The front shell of a weatherproof, tilting camera ball. Origin at the ball's centre; x is the tilt axis, y aft, z up, looking level. 60 a year.

- Swings inside radius 75. Hubs seat at x ±56 in 43 mm bores, each with a 1 mm O-ring 43.4 across in its open groove and four 2.2 screws at radius 24.5.
- Windows 2 thick look forward at (x, z, diameter): (-6, 35, 35), (33, 3, 37), (-20, -28, 45), (26, -33, 16). Lenses end at y -38.5.
- A laser 8 across, with a 12 mm window, sits at (-4, 61).
- A camera plate bolts on at y 20 with M3 screws at (8, -56), (-36, 43) and (36, 43).
- A rear shell closes it at y 29.3 on a 2 mm O-ring.
- Stops in the yoke, beyond x ±57 and radius 29, catch an 8 mm wide lug 60° either side of mid-travel, which is 35° down and has the lug straight below the tilt axis.

Windows, bosses, stops and a curved wall in one piece, 60 times a year, suit sintered PA12. Sintered faces are too rough to seal, so the seam and the hub bores are machined afterwards.

The shell is a sphere of radius 73 with flat sides at ±56 and a flat front at y -43. The round wall is 2.5 mm. The sides are 5 mm, to carry the hubs, and bosses keep their screw holes blind so water can't follow the threads. The front is 4 mm: each window lies in a 2 mm recess against a 2 mm ledge.

The seam's groove is 1.2 mm deep. With the 0.3 mm gap, the 2 mm cord is squeezed by 25%. Each hub bore opens at 18° to 44 mm, so its O-ring enters without being cut.

Three columns take heat-set inserts for the plate. A lug 6 mm high on each side, between radii 29 and 36, meets the yoke's stops before the cable winds up.

The model, in build123d:

```python
"""Front ball shell."""

import math
from build123d import *

PILOT = {2.2: 1.7, 2.9: 2.3}  # pilot holes of thread-forming screws
INSERT_D = 4
TILT_RANGE = (-20, 90)
STOP_R = (29, 36)
STOP_W = 8
STOP_H = 6
BALL_R, BALL_WALL, BALL_SIDE, BALL_FACE, BALL_SEAM = 73, 2.5, 56, -43, 29
WINDOWS = {"Zoom": (-6, 35, 35), "Rangefinder": (33, 3, 37), "Thermal": (-20, -28, 45), "Spotter": (26, -33, 16)}  # x, z, diameter
POINTER, POINTER_Y, GLASS_T = (-4, 61, 12), -24, 2
BROW_D = 9  # the brow over the pointer's window ends in a land
BENCH_Y, COLUMNS = 20, [(8, -56), (-36, 43), (36, 43)]
GROOVE = 1.2
GROOVE_SIDES = (1.4, 4)
HUB_SCREW_R = 24.5
HUB_BORE = 43
SEAL_LEAD_L, SEAL_LEAD_ANGLE, SEAL_LEAD_RS = 1.5, 18, (2, 0.2)  # lead-in for a hub's O-ring, ISO 3601-2; rounded at the bore and at the mouth
X, Y, Z = Vector(1, 0, 0), Vector(0, 1, 0), Vector(0, 0, 1)
CUT, KEEP = Mode.SUBTRACT, Mode.INTERSECT
ALL = (-2000, 2000)


def both(half):
    return -half, half


def block(x, y, z, mode=Mode.ADD):
    with Locations((min(x), min(y), min(z))):
        Box(abs(x[1] - x[0]), abs(y[1] - y[0]), abs(z[1] - z[0]), align=Align.MIN, mode=mode)


def rods(d, starts, way, length, mode=Mode.ADD):
    with Locations(*[Plane(start, z_dir=way) for start in starts]):
        Cylinder(d / 2, length, align=(Align.CENTER, Align.CENTER, Align.MIN), mode=mode)


def bores(d, starts, way, length):
    rods(d, starts, way, length, CUT)


def circle_of(pcd, count, start=45):
    turns = [math.radians(start + 360 * k / count) for k in range(count)]
    return [(pcd / 2 * math.cos(a), pcd / 2 * math.sin(a)) for a in turns]


def station(y):
    """The plane across the ball at y; its normal points forward."""
    return Plane.XZ.offset(-y)


def outline(corners, plane=Plane.XY):
    """A face through corners (u, v) or (u, v, radius)."""
    points, runs = [Vector(c[0], c[1]) for c in corners], []
    for k, (corner, p) in enumerate(zip(corners, points)):
        if len(corner) < 3:
            runs.append([p])
            continue
        a, b = (points[k - 1] - p).normalized(), (points[(k + 1) % len(points)] - p).normalized()
        half, r = math.radians(a.get_angle(b)) / 2, corner[2]
        runs.append([p + a * (r / math.tan(half)), p + (a + b).normalized() * (r / math.sin(half) - r), p + b * (r / math.tan(half))])
    edges = []
    for run, following in zip(runs, runs[1:] + runs[:1]):
        edges += [Edge.make_three_point_arc(*run)] if len(run) > 1 else []
        edges.append(Edge.make_line(run[-1], following[0]))
    return plane * Face(Wire(edges))


HUB_SCREWS = circle_of(2 * HUB_SCREW_R, 4)


def ball_body(wall, side=None):
    with BuildPart() as part:
        Sphere(BALL_R - wall, rotation=(0, 90, 0))
        block(both(BALL_SIDE - (side or wall)), (BALL_FACE + 1.6 * wall, BALL_R), ALL, KEEP)
    return part.part


def seam_outline(inset, y=BALL_SEAM):
    with BuildSketch(station(y)) as rim:
        Circle(math.sqrt(BALL_R ** 2 - BALL_SEAM ** 2) - inset)
        Rectangle(2 * (BALL_SIDE - inset), 2 * BALL_R, mode=KEEP)
        fillet(rim.vertices(), 12 - inset)
    return rim.sketch


def hub_seat_section():
    """Half the section of a hub's seat with the lead-in for its O-ring, (x, radius)."""
    bore, start = HUB_BORE / 2, BALL_SIDE - SEAL_LEAD_L
    mouth = bore + SEAL_LEAD_L * math.tan(math.radians(SEAL_LEAD_ANGLE))
    return outline([(0, 0), (0, bore), (start, bore, SEAL_LEAD_RS[0]), (BALL_SIDE, mouth, SEAL_LEAD_RS[1]), (BALL_SIDE, mouth + 1), (BALL_R, mouth + 1), (BALL_R, 0)])


x, z, d = POINTER
with BuildPart() as room:
    add(ball_body(BALL_WALL, 5))
    block(ALL, (BALL_SEAM - 4, BALL_R), ALL, CUT)
    rods(9, [(x, BENCH_Y, z) for x, z in COLUMNS], -Y, BALL_R, CUT)
    rods(d + 3, [(x, POINTER_Y + 8, z)], -Y, BALL_R, CUT)
    rods(5.5, [(x, y, z) for x in (-BALL_SIDE, BALL_SIDE - 8) for y, z in HUB_SCREWS], X, 8, CUT)  # bosses keep the hubs' screw holes blind
with BuildPart() as part:
    add(ball_body(0))
    block(ALL, (BALL_SEAM, BALL_R + 1), ALL, CUT)
    add(room.part, mode=CUT)
    with Locations(*[Rot(-sum(TILT_RANGE) / 2, 0, 0) * Pos(x, 0, -sum(STOP_R) / 2) for x in both(BALL_SIDE + STOP_H / 2)]):
        Box(STOP_H, STOP_W, STOP_R[1] - STOP_R[0])  # stop lugs
    extrude(seam_outline(5.2), 5, mode=CUT)
    extrude(seam_outline(GROOVE_SIDES[0]) - seam_outline(GROOVE_SIDES[1]), GROOVE, dir=-Y, mode=CUT)  # O-ring groove
    bores(d + 0.2, [(x, POINTER_Y, z)], -Y, 30)
    bores(8.2, [(x, POINTER_Y, z)], Y, 24)
    bores(BROW_D, [(x, POINTER_Y - GLASS_T - BROW_D / 2, z)], Z, d)
    for x, z, d in WINDOWS.values():
        bores(d + 0.2, [(x, BALL_FACE, z)], Y, GLASS_T)
        bores(d - 4, [(x, BALL_FACE, z)], Y, 6)
    for turn in (0, 180):
        revolve(hub_seat_section().rotate(Axis.Z, turn), Axis.X, mode=CUT)
    bores(PILOT[2.2], [(x, y, z) for x in (-BALL_SIDE, BALL_SIDE - 6) for y, z in HUB_SCREWS], X, 6)
    bores(INSERT_D, [(x, BENCH_Y, z) for x, z in COLUMNS], -Y, 8)

result = part.part
```
